- Third point of support for a two-wheeled toy robot. It slides on floors and play mats, in any direction.
- Datum: floor, z = 0.
- The robot's underside has a flat seat at z = 2.7, 9.5 mm across. A hole runs up from it through a boss whose top is at z = 9.2. The hole narrows from 4.3 to 4.1 mm.
- It must ride up the edge of a 2 mm mat, forwards or backwards.
- It is fitted by hand from below, without tools or glue, and stays in when the robot is lifted or dropped.
- Load: about 0.8 N while driving; 110 N if someone presses on the toy right above it.
- 100,000 a year.

Low friction and a snap fit both point to acetal. One injection moulded piece does the job where a rolling ball would need a cage and collect hair.

The head is a cone of 30 degrees with a 3 mm tip radius. At its rim, 9.4 mm across, it is 2.25 mm high, so a 2 mm edge always meets the slope. Being round, it works in every direction. Pressed with 110 N, its shoulder spreads the load over about 55 mm², or 2 MPa.

The 4 mm stem is split by a 1.8 mm slit into two arms with barbs 5 mm across. Flats at 2.8 mm trim the barbs' corners, so each arm bends only about 0.55 mm to pass the hole: 1.5 × 1.1 × 0.55 / 6.75² = 2 % strain. The barbs sit 0.25 mm above the boss, so they click in even when both mouldings scatter.

The model, in CadQuery:

```python
"""Skid. A round-tipped cone that rides up a mat's edge either way, on a split stem whose two barbs snap over the floor's boss"""

import math
import cadquery as cq

SKID_D = 9.4
SKID_H = 2.7
SKID_TIP = 3
SKID_RAMP = 30
SKID_STEM, SKID_FLATS, SKID_GRIP, SKID_BARB, SKID_SLIT = 4, 2.8, 6.5, 0.4, 1.8
SKID_ROOM = 0.25  # under the barbs, so that they click in at the worst of both mouldings' scatter

head, r, catch, ramp = SKID_D / 2, SKID_STEM / 2, SKID_H + SKID_GRIP + SKID_ROOM, math.radians(SKID_RAMP)
knee = (SKID_TIP * math.sin(ramp), SKID_TIP * (1 - math.cos(ramp)))

body = (
    cq.Workplane("XZ")
    .threePointArc((SKID_TIP * math.sin(ramp / 2), SKID_TIP * (1 - math.cos(ramp / 2))), knee)
    .lineTo(head, knee[1] + (head - knee[0]) * math.tan(ramp))
    .lineTo(head, SKID_H)
    .lineTo(r, SKID_H)
    .lineTo(r, catch)
    .lineTo(r + SKID_BARB + 0.1, catch)
    .lineTo(r + SKID_BARB + 0.1, catch + 0.4)
    .lineTo(r - 0.3, catch + 1.9)
    .lineTo(0, catch + 1.9)
    .close()
    .revolve(360, (0, 0, 0), (0, 1, 0))
)

slit_length = catch + 5 - SKID_H
slit = (
    cq.Workplane("XZ", origin=(0, 0, SKID_H + slit_length / 2))
    .slot2D(slit_length, SKID_SLIT, 90)
    .extrude(head, both=True)
)

# flats, so that the barbs pass the hole
flats = (
    cq.Workplane("XY", origin=(0, 0, SKID_H))
    .pushPoints([(0, SKID_FLATS / 2 + 1), (0, -SKID_FLATS / 2 - 1)])
    .rect(SKID_D, 2)
    .extrude(catch + 2 - SKID_H)
)

result = body.cut(slit).cut(flats)
```
